Left half of a toy robot's pelvis; it meets the right half on the middle plane. Datum: that plane and the hip axis.
- A 5 mm steel hip pin runs through; both thighs swing on it.
- A 4 mm link pin, 14 mm ahead and 6 below, also runs through. This half must keep it from shifting; its knurl stands 0.15 mm over, 15 to 22 mm out.
- Thigh: flat recess 22.8 mm out, 20.4 mm in radius, centred 2.5 ahead and 2.7 above.
- The torso rests 18.0 above, 17.5 to 21 mm out. It closes round a neck 20 mm wide, from 19.8 ahead to 2.8 behind. Its 5 mm front boss and 7.4 mm rear tower enter the neck 20.8 above.
- A rocker turns on an upright 5 mm stub, 14 ahead, with a 7 mm collar 30.4 to 31.7 above. That is its highest place; it sinks up to 1 mm from there and rises again, and must not lift out.
- The right half has two 4.2 mm sockets for spigots, one 12 ahead and 6.5 above, one 7 behind and 7.3 above. A 2.3 mm tapping screw comes through each.
- 133 N comes down from the torso, half on this side. 100,000 a year.

A split on the middle plane lets the rocker's stub and collar be shut in, with half a bearing in each piece. It also lets both pin bores be cored along the mould's pull. ABS with 2 mm walls is stiff enough and takes the screws.

The load path is short. The torso sits on the saddle's end, almost straight above the hip pin's land in the flank. That land is 2.7 mm long, so 67 N gives 67 / (5 × 2.7) = 5 MPa.

The hip bore is 5.1 mm, for a greased pin. The link pin's bore is 3.94 mm, so the knurl bites and holds the pin. Both run in bosses that reach inward to 10.5 mm from the middle.

The neck rises 34 mm above the hip. A rib inside it guides the stub's lower end, and its roof keeps the collar down. Inside, the neck's upper edges are rounded by only 0.5 mm. The outside's 1.5 mm would cut 0.07 mm into the collar's rim at the front when the rocker is at its highest; 0.5 mm clears it by 0.28 mm. The right half's designer is asked for the same 0.5 mm there; that half must have it too before the moulds are made. The neck's walls are thicker where the torso's boss and tower enter. Two 5 mm screw bosses end in spigots that centre the right half.

The model, in build123d:

```python
"""Pelvis left. x runs out from the middle plane, y to the rear and z up from the floor; the hip axis lies at y = 5.5, z = 156."""

import math
from functools import cache
from build123d import *

WALL = 2.0
DRAFT = 1.5
FINE = 1.0  # draft on ribs, bosses and in bores
SEAM = 0.3  # the chamfer on each rim that makes a seam show
FIT = 0.1  # between moulded pieces that sit in each other
CLOSE = 0.1  # across a greased pin; the moulds are tuned to it
FREE = 99  # marks a corner that is rounded right up to its neighbours
PILOT, CLEAR, WELL = 1.9, 2.5, 4.8
BOSS, TOWER = 5.0, 7.4
SPIGOT, SPIGOT_H = 4.0, 1.2
SEAT = 2.6  # from the parting back to the screw's head
HIP, KNEE = (5.5, 156), (5.5, 98)
LINK_OFFSET = (-14, -6)  # from the hip pin to the link pin, and likewise at the knee
LINK_TOP, LINK_FOOT = [(a[0] + LINK_OFFSET[0], a[1] + LINK_OFFSET[1]) for a in (HIP, KNEE)]
HIP_PIN = 5
LINK_PIN = 4
PELVIS_X = 22.5
ROCKER_AT = (LINK_TOP[0], 194)
WAIST = 171.3  # the torso's underside
PELVIS_TOP = 173.7
PELVIS = [(-14.8, PELVIS_TOP, 1), (-17.6, 161, FREE), (-14.3, 147, FREE), (-2.5, 139.3, FREE), (10.5, 139.3, FREE), (20.3, 147.5, FREE), (21, 160, FREE), (19, WAIST - 0.1, 1)]
POST_Y, POST_X, POST_TOP = (-14.3, 8.3), 10, 190  # the pelvis's neck inside the torso
SADDLE_X, SADDLE_TOP = (17.5, 21), 174.3  # the torso sits on its two ends, and so can't roll on the waist screw
PELVIS_SCREWS = [(-6.5, 162.5), (12.5, 163.3)]
WAIST_SCREW = 176.8  # height of the torso's lower screw, which passes through that neck
ROCKER_STUB = 5
PIN_BOSS_X = 10.5
X, Y, Z = Vector(1, 0, 0), Vector(0, 1, 0), Vector(0, 0, 1)


def slope(degrees):
    return math.tan(math.radians(degrees))


def eased(points, rounds, closed):
    """A polyline with its corners rounded over the given lengths: the control points of each straight and each curve."""
    legs, spans = [], []
    for i in range(len(points) - (not closed)):
        a, b, ra, rb = points[i], points[(i + 1) % len(points)], rounds[i], rounds[(i + 1) % len(points)]
        fa, fb = (min(r / (b - a).length, 0.4) for r in (ra, rb))
        fa = fa if ra != FREE else 0.5 if rb == FREE else 1 - fb
        fb = fb if rb != FREE else 1 - fa
        legs.append((a + (b - a) * fa, b + (a - b) * fb, FREE not in (ra, rb)))
    for i, (start, end, straight) in enumerate(legs):
        spans += [[legs[i - 1][1], points[i], start]] * bool(rounds[i]) + [[start, end]] * straight
    return spans


def facing(points, inside):
    """The normal of a flat outline, turned toward a point."""
    normal = sum((a.cross(b) for a, b in zip(points, [*points[1:], points[0]])), Vector()).normalized()
    return normal * math.copysign(1, normal.dot(inside - points[0]))


def moved_in(rows, closed, depth, ends, rim):
    """Sections moved inward: their flanks by depth, their flat ends by ends, their rim on the parting by rim."""
    count, centre = len(rows[0]), sum((p for row in rows for p in row), Vector()) / (len(rows) * len(rows[0]))
    parting = facing(rows[0] if closed else [row[0] for row in rows] + [row[-1] for row in rows[::-1]], centre)
    caps = {i: facing(rows[i], centre) for i in (0, len(rows) - 1)}
    normals = {(i, j): [((rows[i + a][j] - p).cross(row[(j + b) % count] - p) * a * b).normalized() for a in (-1, 1) for b in (-1, 1)
                        if 0 <= i + a < len(rows) and (closed or 0 <= j + b < count)] for i, row in enumerate(rows) for j, p in enumerate(row)}
    way = math.copysign(1, sum(n.dot(centre - rows[i][j]) for (i, j), some in normals.items() for n in some))

    def shifted(i, j):
        on_rim = i == 0 if closed else j in (0, count - 1)
        flats = [(parting, rim)] * on_rim + ([(caps[i], ends)] if i in caps and not (closed and on_rim) else [])
        move = Vector()
        for step in range(18):
            if step < 10:
                move += sum((n * (way * depth - n.dot(move)) for n in normals[i, j]), Vector()) * (1.5 / len(normals[i, j]))
            for normal, far in flats:
                move += normal * (far - normal.dot(move))
        return rows[i][j] + move

    return [[shifted(i, j) for j in range(count)] for i in range(len(rows))], parting, centre


def lofted(rows, across, along, wall=0.0, edge=1.0, closed=False, seam=True):
    """A half body lofted through sections, with its creases rounded by across (within a section) and along (between sections).
    The sections are arches that stand on the parting, or closed rings of which the first lies in it. Flat ends get the edge radius.
    With wall it is the room inside, which runs on past the parting."""
    rows = [[Vector(p) for p in row] for row in rows]
    across, along = list(across) if closed else [0, *across, 0], [0, *along, 0]
    if wall:
        rows, edge = moved_in(rows, closed, wall, wall, -0.8)[0], min(edge, 0.6)
    inner, parting, centre = moved_in(rows, closed, 2.5 * edge, 0, 0)
    rows, along = [*rows, inner[-1]], [*along[:-1], edge, 0]
    if not closed:
        rows, along = [inner[0], *rows], [0, edge, *along[1:]]
    if seam and not wall:
        lifted = lambda p, q: p + (q - p) * (0.8 * SEAM / parting.dot(q - p))
        drawn_in = lambda p, q: p + (q - p - parting * parting.dot(q - p)).normalized() * SEAM
        if closed:
            rows, along = [[drawn_in(p, centre) for p in rows[0]], [lifted(p, q) for p, q in zip(*rows[:2])], *rows[1:]], [0, *along]
        else:
            rows, across = [[drawn_in(r[0], r[-1]), lifted(r[0], r[1]), *r[1:-1], lifted(r[-1], r[-2]), drawn_in(r[-1], r[0])] for r in rows], [0, *across, 0]
    strips = [[eased(column, along, False)[not closed:-1] for column in zip(*spans)] for spans in zip(*(eased(row, across, closed) for row in rows))]
    faces = [Face.make_bezier_surface([list(line) for line in patch]) for strip in strips for patch in zip(*strip)]
    curve = lambda points: Edge.make_bezier(*points) if len(points) > 2 else Edge.make_line(*points)
    borders = [[[line[k][k] for line in strip] for strip in strips] for k in (0, -1)]
    chords = [] if closed else [[border[0][0], border[-1][-1]] for border in borders]
    flats = borders if closed else [borders[0] + chords[:1], borders[1] + chords[1:], strips[0][0] + strips[-1][-1] + chords]
    return Solid(Shell(faces + [Face(Wire([curve(span) for span in flat])) for flat in flats]))


def set_back(outline, far):
    """An outline with each side moved inward."""
    corners = [Vector(a, b) for a, b, *_ in outline]
    turn = math.copysign(1, sum(p.cross(q).Z for p, q in zip(corners, corners[1:] + corners[:1])))
    sides = [Z.cross(q - p).normalized() * turn for p, q in zip(corners, corners[1:] + corners[:1])]
    return [tuple(p + (m + n) * (far / (1 + m.dot(n))))[:2] for p, m, n in zip(corners, sides[-1:] + sides, sides)]


def pad(outline, axis, levels, wall=0.0, edge=1.0, along=(), seam=True, draft=DRAFT):
    """A drafted pad along "x" or "y" on an outline of (a, b, rounding). levels: its base, then (height, set-back) of each further ring;
    a height is a number or a function of a and b."""
    high = lambda level, p: level(*p[:2]) if callable(level) else level
    rings = []
    for level, back in [(levels[0], 0), *levels[1:]]:
        lean = slope(draft) * max(abs(high(level, p) - high(levels[0], p)) for p in outline)
        rings.append([(high(level, p), *p) if axis == "x" else (p[0], high(level, p), p[1]) for p in set_back(outline, back + lean)])
    return lofted(rings, [r for *_, r in outline], along, wall, edge, True, seam)


def side_plane(x):
    """For sketches in y and z."""
    return Plane.YZ.offset(x)


def outline_face(outline, radius=0.0):
    with BuildSketch() as sketch:
        Polygon(*outline, align=None)
        if radius:
            fillet(sketch.vertices(), radius)
    return sketch.face()


def prism(outline, plane, amount, draft=FINE, radius=0.0):
    """An outline drawn on a plane and extruded, narrowing by its draft; a negative draft widens it."""
    if isinstance(outline, Face):
        face = plane * outline
        face = face if face.normal_at().dot(plane.z_dir) * amount > 0 else -face
        return Solid.extrude_taper(face, plane.z_dir * amount, draft) if draft else Solid.extrude(face, plane.z_dir * amount)
    lean = abs(amount) * slope(draft)
    if not draft:
        return Solid.extrude(plane * outline_face(outline, radius), plane.z_dir * amount)
    if radius:
        ends = [(plane, outline, radius), (plane.offset(amount), set_back(outline, lean), max(radius - lean, 0.1))]
        return Solid.make_loft([(at * outline_face(*shape)).outer_wire() for at, *shape in ends], True)
    near, far = [[at.from_local_coords(tuple(p)) for p in points] for at, points in ((plane, outline), (plane.offset(amount), set_back(outline, lean)))]
    flanks = [[near[i - 1], near[i], far[i], far[i - 1]] for i in range(len(near))]
    return Solid(Shell([Face(Wire.make_polygon(points)) for points in (near, far, *flanks)]))


def oblong(a0, a1, b0, b1):
    return [(a0, b0), (a1, b0), (a1, b1), (a0, b1)]


def around(a, b, width, height):
    return oblong(a - width / 2, a + width / 2, b - height / 2, b + height / 2)


def rod(at, way, d, length, draft=0.0):
    """A round post or hole from a point along a direction; it widens by its draft."""
    place = Plane(origin=at, z_dir=way)
    return Solid.make_cone(d / 2, d / 2 + length * slope(draft), length, place) if draft else Solid.make_cylinder(d / 2, length, place)


def turned(profile, at=(0, 0, 0), way=Z):
    """A profile of (radius, height) revolved about a direction."""
    place = Plane(origin=at, z_dir=way)
    return Solid.revolve(Face(Wire.make_polygon([place.from_local_coords((r, 0, h)) for r, h in profile])), 360, Axis(at, way))


def joined(solids, less=()):
    whole = solids[0].fuse(*solids[1:]) if solids[1:] else solids[0]
    return whole.cut(*less) if less else whole


def columns(spots, way, d, length=45):
    """Bosses or screw towers that rise from the parting until they meet the wall."""
    return [rod(Vector(at) - way * 2, way, d, length, FINE) for at in spots]


def spigots(spots, way):
    """The tips of the bosses, which centre the other half."""
    return [turned([(0, 0.6), (SPIGOT / 2, 0.6), (SPIGOT / 2, 0.3 - SPIGOT_H), (SPIGOT / 2 - 0.3, -SPIGOT_H), (0, -SPIGOT_H)], at, way) for at in spots]


def pilots(spots, way, skin, start=-SPIGOT_H, d=PILOT):
    """Holes in bosses, cored down to the level of the wall."""
    depths = [min(max((p - Vector(at)).dot(way) for p, _ in skin.find_intersection_points(Axis(at, way))) - 2.4, 10.6 * d + start) for at in spots]
    return [rod(Vector(at) + way * (start - 0.1), way, d, depth - start, -0.6) for at, depth in zip(spots, depths)]


def sockets(spots, way):
    """In each tower's end: the socket for the spigot and the hole for the screw."""
    return [turned([(0, -1), (SPIGOT / 2 + FIT, -1), (SPIGOT / 2 + FIT, SPIGOT_H), (CLEAR / 2, SPIGOT_H), (CLEAR / 2, SEAT + 1), (0, SEAT + 1)], at, way) for at in spots]


def wells(spots, way, length=40):
    """The deep counterbores down which the screws go."""
    return [rod(Vector(at) + way * SEAT, way, WELL, length, 0.8) for at in spots]


def pin_bore(at, way, d, depth):
    """From a face inward: a lead-in, a land at its size."""
    r = d / 2
    return turned([(0, 1), (r + 0.3, 1), (r + 0.3, 0), (r, -0.3), (r, -3), (r + (depth - 3) * slope(0.6), -depth), (0, -depth)], at, way)


@cache
def pelvis_skin(side, wall=0.0):
    post = [(y, z, 0.5 if wall else 1.5) for y, z in oblong(*POST_Y, 158, POST_TOP)]  # sharper inside, to clear the rocker's collar
    saddle = [(y, z, 1) for y, z in oblong(POST_Y[0] + 0.8, POST_Y[1] - 0.8, 163, SADDLE_TOP)]
    return joined([pad(PELVIS, "x", [0, (side * 16, 0), (side * PELVIS_X, 1.6)], wall, 1, [2], draft=FINE),
                   *[pad(outline, "x", [0, (side * x, 0)], wall, edge, draft=FINE, seam=False) for outline, x, edge in ((post, POST_X, 1), (saddle, SADDLE_X[1], 0.6))]])


def pelvis_notches():
    """Half holes for the rocker's stub and for the torso's boss and tower."""
    return [rod((0, ROCKER_AT[0], POST_TOP - 10), Z, ROCKER_STUB + 0.25, 12), rod((0, POST_Y[0] - 1, WAIST_SCREW), Y, BOSS + 0.65, 5), rod((0, POST_Y[1] - 4, WAIST_SCREW), Y, TOWER + 0.45, 5)]


def pelvis_bores(side):
    """For the two pins that run through and bear on a land in each flank; the link pin's knurl bites in the left half."""
    sizes = (HIP, HIP_PIN + CLOSE), (LINK_TOP, LINK_PIN + (-0.06 if side > 0 else CLOSE))
    return [pin_bore((side * PELVIS_X, *p), X * side, d, PELVIS_X - PIN_BOSS_X + 1) for p, d in sizes]


def pelvis_holes(side):
    return wells([Vector(0, *p) for p in PELVIS_SCREWS], -X) if side < 0 else []


def pelvis_half(side):
    skin, way, screws = pelvis_skin(side), X * side, [Vector(0, *p) for p in PELVIS_SCREWS]
    with BuildPart() as pelvis:
        add(skin)
        inside = columns(screws, way, BOSS if side > 0 else TOWER) + [rod((side * PIN_BOSS_X, *p), way, d + 4, 14, FINE) for p, d in ((HIP, HIP_PIN), (LINK_TOP, LINK_PIN))]
        inside += [prism(oblong(POST_Y[0] - 1, POST_Y[1] + 1, POST_TOP - 8.4, POST_TOP - 6.7), side_plane(side * POST_X), -side * 12)]  # the rocker's lower bearing
        inside += [prism(around(y, WAIST_SCREW + 0.2, 6.6, 10.4), side_plane(side * POST_X), -side * 12) for y in POST_Y]  # thicker walls where the torso's boss and tower enter
        add(pelvis_skin(side, WALL).cut(*inside), mode=Mode.SUBTRACT)
        if side > 0:
            add(spigots(screws, way))
        add((pilots(screws, way, skin) if side > 0 else sockets(screws, way)) + pelvis_notches() + pelvis_bores(side) + pelvis_holes(side), mode=Mode.SUBTRACT)
    return pelvis.part


@cache
def make_pelvis_left():
    return pelvis_half(1)


result = make_pelvis_left()
```
